This is the removable front guard over a circuit breaker's spring mechanism. One person takes it off for service. Places are given from the truck's centreline and the ground.

It is held by four M8 screws into lugs at ±406 mm, at heights of 236 and 414 mm. The case behind is 780 mm wide and starts at 56 mm; its front edge is 23 mm behind the lugs' front faces. Keep clear of the rails, whose inner faces are at ±447 mm, of a beam whose underside is at 540 mm, and of wheel carriers 43 mm behind the lugs' front faces. Leave 40 mm to the ground. The guard is painted, so it is earthed by a lead from the case, which goes on an M5 stud on the guard's rear at (280, 430).

Through it the operator must:
- press two 24 mm buttons, at (-82, 208) and (64, 208);
- put a crank on a 14 mm square at (0, 102);
- read a spring flag at (-9, 223), a position flag at (58, 279) and a counter, digits 28 × 10 mm, at (-96, 170).

Indoors; 300 a year.

A flat sheet this large would drum at every operation, so I fold all four edges back into a tray 24 mm deep. That makes 2 mm DC01 stiff enough, at about 7.5 kg, which one person can hold while undoing the screws. Laser cutting and folding need no tool of their own.

The tray is 880 mm wide and runs from 48 to 528 mm in height. It overlaps the case on both sides, clears each rail by 7 mm and the beam by 12 mm. The edges reach 22 mm behind the lugs' faces: the top one stops just 1 mm short of the case, and all stay well short of the wheel carriers. The corners are relieved so that the folds don't collide.

Both buttons and the crank get the same 45 mm round port, wide enough for a finger or a crank socket. The windows are 44 × 38 mm for the spring flag, 35 × 36 mm for the position flag and 34 × 18 mm for the counter. The four screw holes are 9 mm, to take up errors between the lugs.

The program doesn't draw the earth stud. An M5 x 10 weld stud must go on the rear at (280, 430) before painting, and be masked for the paint; without it the guard isn't reliably earthed.

CAD program (OpenSCAD, mm):

```openscad
// Cover. The origin is the middle of its face, 288 mm above the ground; x runs to the right, y up and z toward the operator.

$fn = 96;
eps = 0.01;

SIDES = [-1, 1];  // left, right
CLEAR_M8 = 9;
PANEL_T = 2;
PANEL_DEPTH = 24;
SCREW_X = 406;
COVER_W = 880;
COVER_Z = [48, 528];
COVER_MID = (COVER_Z[0] + COVER_Z[1]) / 2;
COVER_SCREWS = [for (s = SIDES, z = [236, 414]) [s * SCREW_X, z]];
PORT_D = 45;
BUTTON_Z = 208;
TRIP_X = -82;
CLOSE_X = 64;
SPRING_WINDOW = [-9, 223];
POSITION_WINDOW = [58, 279];
COUNTER_WINDOW = [-96, 170];
WORM_Z = 102;

module rect(w, h, r) {
    offset(r = r) square([w - 2 * r, h - 2 * r], center = true);
}

// A block section from y = -depth up to y = 0, its two upper corners rounded.
module arch(w, depth, r) {
    hull() {
        for (s = SIDES) translate([s * (w / 2 - r), -r]) circle(r);
        translate([-w / 2, -depth]) square([w, depth - r]);
    }
}

// The section of a sheet t thick with both edges folded down, bent with inside radius r.
module folded(w, depth, t, r) {
    difference() {
        arch(w, depth, r + t);
        translate([0, -t]) arch(w - 2 * t, depth - t + eps, r);
    }
}

// A panel with its face on z = 0 and four edges folded to -z; the corners are relieved.
module tray(w, h) {
    t = PANEL_T;
    relief = 2 * t + 0.5;
    rotate([90, 0, 0])
        linear_extrude(h - 2 * relief, center = true) folded(w, PANEL_DEPTH, t, t);
    rotate([90, 0, 90])
        linear_extrude(w - 2 * relief, center = true) folded(h, PANEL_DEPTH, t, t);
}

module drill(d, centres) {
    for (c = centres) translate(c) circle(d = d);
}

module control_openings() {
    drill(PORT_D, [[TRIP_X, BUTTON_Z], [CLOSE_X, BUTTON_Z], [0, WORM_Z]]);
    translate(SPRING_WINDOW) rect(44, 38, 1);
    translate(POSITION_WINDOW) rect(35, 36, 1);
    translate(COUNTER_WINDOW) rect(34, 18, 1);
}

difference() {
    tray(COVER_W, COVER_Z[1] - COVER_Z[0]);
    translate([0, -COVER_MID, -PANEL_T - eps])
        linear_extrude(PANEL_T + 2 * eps) {
            drill(CLEAR_M8, COVER_SCREWS);
            control_openings();
        }
}
```
